Raised panel on a robotic mower's deck, with keys, lamps, rain sensor and stop cap. Datum: rear axle's middle; z 0 on the deck (mm).

- Deck screws from below: x -20 and 88, y ±65.
- Deck opening under the panel: x 2 to 120, y out to ±60.3, narrowing from (100.5, ±60.3) to (120, ±29); slots for the cap's arms run back to x -30 at y ±54.6 to ±60.3.
- Stop cap: 50 x 118, corners 16, centred at x -18; dips 5. Hinge pins 5 thick at x 70, z 2.9, y ±51.2 to ±56.4; a tray holds them from below. Its arms push up 9 N each at x 13, y ±57.7, and rest at z 6.9.
- Tray screws: (22, ±52.8), (104.5, ±45.5), at z 0.
- Key board: top at z -3.6; screws (28, ±17), (62, ±36).
- Keys: (42, 0), (42, ±36), (60, ±18). Lamps: x 78, y ±10, ±30. A 0.2 film covers them.
- Rain sensor: 10 x 38 flange at x 111, pegs 5.6 thick at y ±9.
- A ring starts at x 126.
- Sun, rain; 20,000 a year.

Sun and rain on a visible panel call for ASA, and its many bosses and openings for a moulding. It is a shallow tray turned upside down, 10 mm high with 2.5 mm walls. The sides lean 14 degrees, so that water runs off.

The cap's opening leaves 1 mm all round, and a bezel 1.6 mm high keeps water on the panel from running into it.

A closed hinge bore would need side slides. I mould only the upper half of each bearing, with a 5.3 mm bore for the 5 mm pin; the tray supplies the lower half. Two small lands under the roof stop the cap's arms at z 6.9.

All screws come from below, into 6.4 mm bosses, so none shows. The key board's bosses are longer and end at z -3.6.

Keys have 16 mm windows and lamps 3.5 mm holes. The film lies in a recess of its own thickness, where its edge can't be caught. The rain sensor's flange sits in a pocket 1.2 mm deep.

The model, in build123d:

```python
"""Console. Here z counts from the ground, so the deck, the brief's z 0, lies at z 262."""

import math
from build123d import *

DRAFT = 1.5
PILOT = {2.2: 1.7, 2.9: 2.3, 3.5: 2.8, 4.2: 3.3}  # cored holes for thread-forming screws
BOSS = {2.2: 5, 2.9: 6.4, 3.5: 7.6, 4.2: 8.8}
DECK_Z = 262
CONSOLE_Z, CONSOLE_WALL = 272, 2.5
CONSOLE_PLAN = [(124, 31, 6), (97, 74, 12), (-56, 74, 26)]
CONSOLE_SCREWS = [(-20, 65), (88, 65)]
STOP_X = -18
STOP_L = 50
STOP_W = 118
STOP_FOOT = 268.9
STOP_WALL = 2.6
BEZEL_W, BEZEL_H = 5.5, 1.6
PIVOT_X = 70
PIVOT_Z = 264.9
PIVOT_D = 5
TRAY_SCREWS = [(22, 52.8), (104.5, 45.5)]
SADDLE_Y = (50.6, 56)
KEYPAD_PLAN = [(100, 30, 4), (80, 61, 8), (21, 61, 8)]
KEYPAD_T, KEY_WINDOW = 0.2, 16
KEYS = [(42, -36), (42, 0), (42, 36), (60, -18), (60, 18)]
LAMPS = [(78, y) for y in (-30, -10, 10, 30)]
RAIN_X = 111
RAIN_PITCH = 18
BOARD_T = 1.6
KEY_BOARD_Z = 256.8
KEY_BOARD_SCREWS = [(28, 17), (62, 36)]


def slope(degrees):
    return math.tan(math.radians(degrees))


def sides(places):
    """Each place, and its twin on the other side of the middle plane."""
    return [(p[0], side * p[1], *p[2:]) for p in places for side in (-1, 1)]


def symmetric(half):
    """The whole outline from its left half, which runs from the front of the middle line to the rear."""
    left = [p for p in half if p[1]]
    return left + [(p[0], -p[1], *p[2:]) for p in left[::-1]]


def oblong(length, width, r, x=0, y=0):
    return [(x + i * length / 2, y + j * width / 2, r) for i, j in ((1, 1), (-1, 1), (-1, -1), (1, -1))]


def outline(corners, z=0, inset=0, plane=Plane.XY):
    """A sketch from corners (x, y) or (x, y, radius), drawn in by inset, at height z over the plane."""
    points = [Vector(c[0], c[1], z) for c in corners]
    hand = math.copysign(1, sum(a.cross(b).Z for a, b in zip(points, points[1:] + points[:1])))
    turns = []
    for k, corner in enumerate(corners):
        come, go = (points[k] - points[k - 1]).normalized(), (points[(k + 1) % len(points)] - points[k]).normalized()
        at = points[k] + Vector(-(come + go).Y, (come + go).X) * (hand * inset / (1 + come.dot(go)))
        bend = math.atan2(come.cross(go).Z, come.dot(go))
        if len(corner) > 2 and corner[2]:
            r = max(corner[2] - inset * math.copysign(1, bend * hand), 0.3)
            leg = r * math.tan(abs(bend) / 2)
            turns.append([at - come * leg, at + (go - come).normalized() * (r / math.cos(bend / 2) - r), at + go * leg])
        else:
            turns.append([at])
    edges = []
    for turn, following in zip(turns, turns[1:] + turns[:1]):
        edges += [Edge.make_three_point_arc(*turn)] if len(turn) > 1 else []
        edges += [Edge.make_line(turn[-1], following[0])] if (turn[-1] - following[0]).length > 1e-6 else []
    return plane * Face(Wire(edges))


def tapered(corners, z0, z1, draft=DRAFT, inset=0, plane=Plane.XY):
    """An extrusion of the outline from z0 to z1 that narrows by the draft on its way."""
    ends = outline(corners, z0, inset, plane), outline(corners, z1, inset + abs(z1 - z0) * slope(draft), plane)
    return Solid.make_loft([end.outer_wire() for end in ends], ruled=True)


def profile(corners):
    """A half section (r, z) to revolve about z."""
    return outline(corners, plane=Plane.XZ)


def peg(d, z0, z1, draft=1, at=(0, 0)):
    """A round post or core pin of diameter d at z0, which narrows by the draft toward z1."""
    tip = d / 2 - abs(z1 - z0) * slope(draft)
    return Pos(at[0], at[1]) * Solid.revolve(profile([(0, z0), (d / 2, z0), (tip, z1), (0, z1)]), 360, Axis.Z)


def boss(screw, face, root, at=(0, 0), floor=None):
    """A cored boss for a thread-forming screw, from its free face to its root in the wall."""
    return peg(BOSS[screw], face, root, -0.75, at) - peg(PILOT[screw], face, root if floor is None else floor, 0.5, at)


def lofted(levels, inset=0, drop=0):
    """Straight flanks through levels (z, left half of the plan, inset)."""
    return Solid.make_loft([outline(symmetric(plan), z - drop, own + inset).outer_wire() for z, plan, own in levels], ruled=True)


def inside_corners(part, least=0):
    """The edges, of the least length or more, in which two faces of the part meet in a sharp inside corner."""
    meeting = {}
    for face in part.faces():
        for edge in face.edges():
            meeting.setdefault(edge, []).append(face)
    normals = {edge: [face.normal_at(edge @ 0.5) for face in faces] for edge, faces in meeting.items() if len(faces) == 2 and edge.length > least}
    return ShapeList(edge for edge, (a, b) in normals.items() if a.get_angle(b) > 45 and part.is_inside(edge @ 0.5 + (a - b) * 0.05))


CEILING = CONSOLE_Z - CONSOLE_WALL


def pivot(d, y0, y1):
    """A length of the stop cap's hinge."""
    return Solid.make_cylinder(d / 2, abs(y1 - y0), Plane((PIVOT_X, min(y0, y1), PIVOT_Z), z_dir=(0, 1, 0)))


def saddle(root, inner, side):
    """One half of a bearing of the stop cap, from its root to the hinge's axis."""
    plan = oblong(PIVOT_D + 4.4, SADDLE_Y[1] - inner, 0, PIVOT_X, side * (SADDLE_Y[1] + inner) / 2)
    return tapered(plan, root, PIVOT_Z, 1) - pivot(PIVOT_D + 0.3, side * SADDLE_Y[0] - side, side * 60)


plan, opening = symmetric(CONSOLE_PLAN), [(STOP_X + way * (STOP_L / 2 + 1), STOP_W / 2 + 1, 17) for way in (1, -1)]
with BuildPart() as console:
    add(tapered(plan, DECK_Z, CONSOLE_Z, 14))
    fillet(console.edges().group_by(Axis.Z)[-1], 1.5)
    add(tapered(plan, DECK_Z, CEILING, 14, CONSOLE_WALL), mode=Mode.SUBTRACT)
    fillet(inside_corners(console.part), CONSOLE_WALL / 2)
    add(lofted([(CONSOLE_Z, opening, -BEZEL_W), (CONSOLE_Z + BEZEL_H, opening, -1.6)]))  # bezel of the stop cap
    add(tapered(symmetric(opening), CEILING, CONSOLE_Z + BEZEL_H, -1), mode=Mode.SUBTRACT)
    add([saddle(CEILING, SADDLE_Y[0], side) for side in (-1, 1)])
    add([tapered(oblong(5, 4, 0.5, x, y), CEILING, STOP_FOOT, 10) for x, y in sides([(13, (STOP_W - STOP_WALL) / 2)])])  # the cap's arms rest against these
    add([boss(2.9, DECK_Z, CEILING, at) for at in sides([*CONSOLE_SCREWS, *TRAY_SCREWS])])
    add([boss(2.9, KEY_BOARD_Z + BOARD_T, CEILING, at) for at in sides(KEY_BOARD_SCREWS)])
    add(tapered(symmetric(KEYPAD_PLAN), CONSOLE_Z - KEYPAD_T, CONSOLE_Z, -3, -0.6), mode=Mode.SUBTRACT)
    add([peg(d, CEILING, CONSOLE_Z, -1, at) for d, places in ((KEY_WINDOW, KEYS), (3.5, LAMPS)) for at in places], mode=Mode.SUBTRACT)
    add(tapered(oblong(10.4, 38.4, 3.2, RAIN_X), CONSOLE_Z - 1.2, CONSOLE_Z, -3), mode=Mode.SUBTRACT)
    add([peg(6, CEILING, CONSOLE_Z, -1, at) for at in sides([(RAIN_X, RAIN_PITCH / 2)])], mode=Mode.SUBTRACT)

result = console.part
```
